Behind a robot's elbow, a cast aluminium cover has a service opening in line with the hollow forearm. Fitters reach the cables through it. It needs a lid.

- Opening: 120 mm diameter.
- Round it lies a flat machined seat, in a recess of 166 mm diameter and 4 mm depth. The seat has no groove for a seal.
- Four M5 threads are spaced evenly on a 140 mm circle. They run right through the 8 mm of metal under the seat, into the space with the cables.
- The lid should stand at most 3 mm out of the recess, with nothing on it that catches a hose.
- It must keep out coolant and washing water, and is painted with the arm.
- No load but a hand or a knock.
- 1,500 a year.

A flat disc does the job, so it is laser-cut from 5 mm sheet, countersunk and tumbled to break its edges. At 1,500 a year this needs no tool of its own.

The disc is 160 mm across. That leaves 3 mm all round in the recess, enough for paint and for lifting it out. It also makes a sealing land 20 mm wide, with the screws in its middle. As the seat has no groove, liquid flange sealant closes the joint, and a wide flat land suits it. Water could still creep under the screw heads and down the open threads, so the screws go in with medium-strength threadlocker, which seals them.

At 5 mm the plate is thick enough to sink M5 heads flush, with about 2 mm of metal left below the cone. It stands 1 mm out of the recess. Aluminium 6061-T6 matches the cover, so the two do not corrode each other where water stands in the gap.

The part in build123d (millimetres):

```python
"""Round lid."""

import math
from dataclasses import dataclass
from build123d import *

CUT = Mode.SUBTRACT
O = (0, 0)
DRAFT = 1  # degrees, on the walls that a pattern forms; those that cores form have none
PITCH = {3: 0.5, 4: 0.7, 5: 0.8, 6: 1, 8: 1.25, 10: 1.5, 12: 1.75, 14: 2, 16: 2, 20: 1.5, 24: 2, 27: 2}
CLEARANCE = {3: 3.4, 4: 4.5, 5: 5.5, 6: 6.6, 8: 9, 10: 11, 12: 13.5, 14: 15.5, 16: 17.5}
HEAD = {3: (5.5, 2.5), 4: (7, 3), 5: (8.5, 4), 6: (10, 5), 8: (13, 6), 10: (16, 8), 12: (18, 10), 14: (21, 12), 16: (24, 14)}  # ISO 4762: head, key


def spot(axis, at, h):
    return Vector(*{"X": (h, *at), "Y": (at[0], h, at[1]), "Z": (*at, h)}[axis])


def level(axis, h):
    return {"X": Plane.YZ.offset(h), "Y": Plane.XZ.offset(-h), "Z": Plane.XY.offset(h)}[axis]


def way_of(axis, rise):
    return ("+" if rise > 0 else "-") + axis


def unit(way):
    return spot(way[1], O, 1 if way[0] == "+" else -1)


def polar(r, angle, at=O):
    return (at[0] + r * math.cos(math.radians(angle)), at[1] + r * math.sin(math.radians(angle)))


def ring(r, count, first=0, at=O):
    return [polar(r, first + 360 * k / count, at) for k in range(count)]


def chain(arcs):
    """A face bounded by arcs (start, middle, end) or corners (point,), with straight lines between them."""
    edges = []
    for arc, after in zip(arcs, arcs[1:] + arcs[:1]):
        if len(arc) == 3:
            edges.append(Edge.make_three_point_arc(*arc))
        if (after[0] - arc[-1]).length > 1e-6:
            edges.append(Edge.make_line(arc[-1], after[0]))
    return Face(Wire(edges))


def outline(corners):
    """A polygon of corners (u, v) or (u, v, fillet radius)."""
    points, arcs = [Vector(*c[:2]) for c in corners], []
    for k, (corner, p) in enumerate(zip(corners, points)):
        if len(corner) < 3 or not corner[2]:
            arcs.append((p,))
            continue
        a, b = (points[k - 1] - p).normalized(), (points[(k + 1) % len(points)] - p).normalized()
        half, r = math.acos(a.dot(b)) / 2, corner[2]
        arcs.append((p + a * (r / math.tan(half)), p + (a + b).normalized() * (r / math.sin(half) - r), p + b * (r / math.tan(half))))
    return chain(arcs)


def spun(axis, at, profile):
    """The solid of a profile (radius, height[, fillet]) turned about an axis."""
    along, out = unit("+" + axis), unit("+Y" if axis == "X" else "+X")
    plane = Plane(spot(axis, at, 0), out, out.cross(along))
    return Solid.revolve(plane * outline(profile), 360, Axis(plane.origin, along))


def tapered(axis, sketch, start, end):
    """An extrusion that narrows by the draft."""
    solid, plane = Solid.extrude_taper(sketch if sketch.normal_at().Z > 0 else -sketch, (0, 0, abs(end - start)), DRAFT), level(axis, start)
    return plane * (solid if solid.center().Z * plane.z_dir.dot(spot(axis, O, end - start)) > 0 else solid.mirror(Plane.XY))


def slab(axis, sketch, start, end, edge=0, mode=Mode.ADD, draft=False):
    """An extrusion; edge rounds the rim of its end face."""
    solid = tapered(axis, sketch, start, end) if draft else Solid.extrude(level(axis, start) * sketch, spot(axis, O, end - start))
    if edge:
        solid = solid.fillet(edge, solid.faces().sort_by(Axis((0, 0, 0), spot(axis, O, end - start)))[-1].edges())
    add(solid, mode=mode)


@dataclass
class Holes:
    """Holes from top to floor: "drill", "blind", "ream", "tap", "spot" (flat-bottomed) or "sink" (countersunk to d_sink)."""
    axis: str
    points: list
    d: float
    top: float
    floor: float
    kind: str = "drill"
    d_sink: float = 0

    def solids(self):
        r, down = self.d / 2, math.copysign(1, self.floor - self.top)
        mouth, foot = [(r, self.top)], [(0, self.floor)]
        if self.kind == "sink":
            mouth = [(self.d_sink / 2, self.top), (r, self.top + down * (self.d_sink / 2 - r))]
        if self.kind == "blind":
            foot = [(0, self.floor + down * 0.6 * r)]
        if self.kind == "ream":
            foot = [(r, self.floor + down), (0, self.floor + down * (1 + 0.6 * r))]
        if self.kind == "tap":
            core, end = r - PITCH[self.d] / 2, self.floor + down * 2 * PITCH[self.d]
            foot = [(core, self.floor), (core, end), (0, end + down * 0.6 * core)]
        return [spun(self.axis, p, [(0, self.top), *mouth, (r, self.floor), *foot]) for p in self.points]

    def threads(self):
        return [{"male": False, "d": self.d, "pitch": PITCH[self.d], "from": list(spot(self.axis, p, self.top)), "to": list(spot(self.axis, p, self.floor))}
                for p in self.points]


@dataclass(eq=False)
class Screws:
    """A pattern of screws on one body: their heads bear at head, and the tapped piece begins at joint."""
    body: str
    axis: str
    points: list
    m: int
    length: int
    head: float
    joint: float
    kind: str = "Screw"

    @property
    def name(self):
        return self.kind if self.kind in ("Oil plug", "Shoulder screw", "Grease nipple") else f"{self.kind} M{self.m}x{self.length}"

    @property
    def way(self):
        return way_of(self.axis, self.head - self.joint)

    def through(self):
        sunk = ("sink", 2.24 * self.m) if self.kind == "Sunk screw" else ()
        return Holes(self.axis, self.points, CLEARANCE[self.m], self.head, self.joint, *sunk)

    def counterbored(self, top):
        return Holes(self.axis, self.points, 28 if self.kind == "Oil plug" else HEAD[self.m][0] + 2, top, self.head, "spot")

    def tapped(self, floor=None):
        tip = self.head + math.copysign(self.length + 2 * PITCH[self.m], self.joint - self.head)
        return Holes(self.axis, self.points, self.m, self.joint, tip if floor is None else floor, "tap")


def machine(cuts):
    if cuts:
        add([solid for cut in cuts for solid in cut.solids()], mode=CUT)


ROLL = (0, 200)  # middle of the opening in the arm's coordinates; own() moves it to the lid's centre
LID_D, LID_THICK, LID_SEAT = 160, 5, -274
LID_SCREWS = Screws("arm housing", "X", ring(70, 4, 45, ROLL), 5, 12, LID_SEAT - LID_THICK, LID_SEAT, "Sunk screw")


def own(pattern, top, floor, at=O):
    """The holes for a pattern of screws or dowels, in a piece that is drawn about its own z."""
    holes = pattern.through() if isinstance(pattern, Screws) else pattern.holes()
    return Holes("Z", [(u - at[0], v - at[1]) for u, v in holes.points], holes.d, top, floor, holes.kind, holes.d_sink)


ROUND_LID_CUTS = [own(LID_SCREWS, LID_THICK, 0, ROLL)]
axis = "Z"
sketch = Face(Wire.make_circle(LID_D / 2))
start = 0
end = LID_THICK
cuts = ROUND_LID_CUTS

with BuildPart() as piece:
    slab(axis, sketch, start, end)
    machine(cuts)

result = piece.part
```
